- First reduction gear after a servo's motor: takes the motor pinion's drive and passes it to a larger wheel.
- Datum: the top of the Ø0.9 boss that it stands on, Z up along a fixed Ø0.5 steel pin.
- Driven by: a 10-tooth pinion, module 0.12, 2.16 mm away, Z 0.14 to 1.64.
- Drives: a 31-tooth wheel, module 0.15, tip Ø4.89, 3.0 mm away, Z 0.04 to 0.54.
- Pressure angle 25° in both meshes.
- Above it, a fixed Ø1.05 post ends at Z 1.57.
- Total reduction wanted over the two meshes: about 9:1.
- 20,800 rpm unloaded; 0.21 mN·m at stall. Greased.
- 300,000 a year.

Speed matters more than load here. At stall the harder-worked mesh carries only 0.21 / 0.675 = 0.3 N, but the bore runs at 20,800 rpm. Acetal slides well on steel and needs little grease.

The centre distances set the teeth: 26 at module 0.12 and 9 at module 0.15, for 2.6 x 3.44 = 9:1. The driven wheel lies low, so this gear stands on its small pinion with its own wheel on top, 0.65 mm thick.

It is 1.45 mm long, which leaves 0.12 mm of end float under the post. The pinion's root is Ø1.05, wider than the boss, so the gear rests on solid material and the tooth ends stay clear. The bore has 0.02 mm of play.

Three mould gates in a ring help the wheel to shrink evenly. Each sits in a pocket 0.1 mm deep, so its scar stays below the face.

The model, in CadQuery:

```python
"""First gear, drawn upside down: z = 0 is the wheel's outer face, which lies on top in the servo, and the pinion's end at z = 1.45 stands on the boss.

The boss is narrower than the pinion's root, so the gear needs no collar.
"""

import math
import cadquery as cq

LEAD_IN = 0.1
BORE_PLAY = 0.02
STAGES = [(0.12, 10, 26, 0.85, 0.65), (0.15, 9, 31, 0.8, 0.5), (0.15, 10, 30, 0.75, 0.65), (0.2, 8, 22, 0.75, 1.3), (0.2, 8, 22, 0.7, 2.75)]
PRESSURE_ANGLE, TIP_LAND = 25, 0.25  # the pinions' land in modules
SHIFTS = [0.3, 0.3, 0.35, 0.28, 0.45]  # in modules, one for each stage; this gear uses the first two
BACKLASH, ROOT_GAP = 0.015, 0.03
LOWEST_WHEEL = 8.1
LAYER_GAP = 0.3
CENTRES = [m * (pinion + wheel) / 2 for m, pinion, wheel, _, _ in STAGES]
LAYERS = [LOWEST_WHEEL + sum(stage[4] + LAYER_GAP for stage in STAGES[1:k]) for k in (2, 1, 2, 3, 4)]
FIRST_GEAR_TOP = LAYERS[0] + STAGES[0][4]
GATES, GATE_POCKET_D, GATE_POCKET_DEPTH, GATE_RIM = 3, 0.55, 0.1, 0.25  # in a ring, so that the wheels shrink round
PIN_DS = (0.5, 0.6)


def polar(radius, degrees):
    return radius * math.cos(math.radians(degrees)), radius * math.sin(math.radians(degrees))


def half_tooth(module, count, shift, r):
    """Half the angle that an involute tooth covers at that radius; under the base circle its flanks are radial."""
    alpha, involute = math.radians(PRESSURE_ANGLE), lambda a: math.tan(a) - a
    thickness = math.pi / 2 + 2 * shift * math.tan(alpha) - BACKLASH / module / 2
    return math.degrees(thickness / count + involute(alpha) - involute(math.acos(min(1, module * count / 2 * math.cos(alpha) / r))))


def pinion_radius(stage):
    """A pinion's teeth are as long as their land allows."""
    module, count, _, _, _ = STAGES[stage]
    tip_r = module * (count / 2 + 1 + SHIFTS[stage])
    while 2 * tip_r * math.radians(half_tooth(module, count, SHIFTS[stage], tip_r)) < TIP_LAND * module:
        tip_r -= module / 100
    return tip_r


def wheel_radius(stage):
    module, _, count, addendum, _ = STAGES[stage]
    return module * (count / 2 + addendum)


def pinion_root(stage):
    return CENTRES[stage] - wheel_radius(stage) - ROOT_GAP


def wheel_root(stage):
    return CENTRES[stage] - pinion_radius(stage) - ROOT_GAP


def base_radius(module, count):
    return module * count / 2 * math.cos(math.radians(PRESSURE_ANGLE))


def teeth(module, count, shift, root_r, tip_r):
    """Involute spur teeth with round roots, the first on +X."""
    knee_r = root_r + ROOT_GAP
    foot_r = max(base_radius(module, count), knee_r)
    middle_r = (foot_r + tip_r) / 2
    foot, middle, tip = (half_tooth(module, count, shift, r) for r in (foot_r, middle_r, tip_r))
    step = 360 / count
    outline = cq.Workplane("XY").moveTo(*polar(foot_r, -foot))
    for k in range(count):
        angle = k * step
        outline = (
            outline
            .threePointArc(polar(middle_r, angle - middle), polar(tip_r, angle - tip))
            .lineTo(*polar(tip_r, angle + tip))
            .threePointArc(polar(middle_r, angle + middle), polar(foot_r, angle + foot))
        )
        if foot_r > knee_r:
            outline = outline.lineTo(*polar(knee_r, angle + foot))
        outline = outline.threePointArc(polar(root_r, angle + step / 2), polar(knee_r, angle + step - foot))
        if foot_r > knee_r:
            outline = outline.lineTo(*polar(foot_r, angle + step - foot))
    return outline.close()


def pinion_teeth(stage):
    module, count, _, _, _ = STAGES[stage]
    return teeth(module, count, SHIFTS[stage], pinion_root(stage), pinion_radius(stage))


def wheel_teeth(stage):
    module, _, count, _, _ = STAGES[stage]
    return teeth(module, count, -SHIFTS[stage], wheel_root(stage), wheel_radius(stage))


def gate_ring(stage):
    """Where a wheel's gates lie, each in a pocket that keeps its scar under the face."""
    return [polar(wheel_root(stage) - GATE_RIM - GATE_POCKET_D / 2, k * 360 / GATES) for k in range(GATES)]


stage = 0
shaft = PIN_DS[0]
length = FIRST_GEAR_TOP - LOWEST_WHEEL

bore = (shaft + BORE_PLAY) / 2
bore_cut = (
    cq.Workplane("XZ")
    .polyline([
        (0, 0),
        (bore + LEAD_IN, 0),
        (bore, LEAD_IN),
        (bore, length - LEAD_IN / 2),
        (bore + LEAD_IN / 2, length),
        (0, length),
    ])
    .close()
    .revolve(360, (0, 0, 0), (0, 1, 0))
)
gate_pockets = cq.Workplane("XY").pushPoints(gate_ring(stage)).circle(GATE_POCKET_D / 2).extrude(GATE_POCKET_DEPTH)

result = (
    wheel_teeth(stage).extrude(STAGES[stage][4])
    .union(pinion_teeth(stage + 1).extrude(length))
    .cut(bore_cut)
    .cut(gate_pockets)
)
```
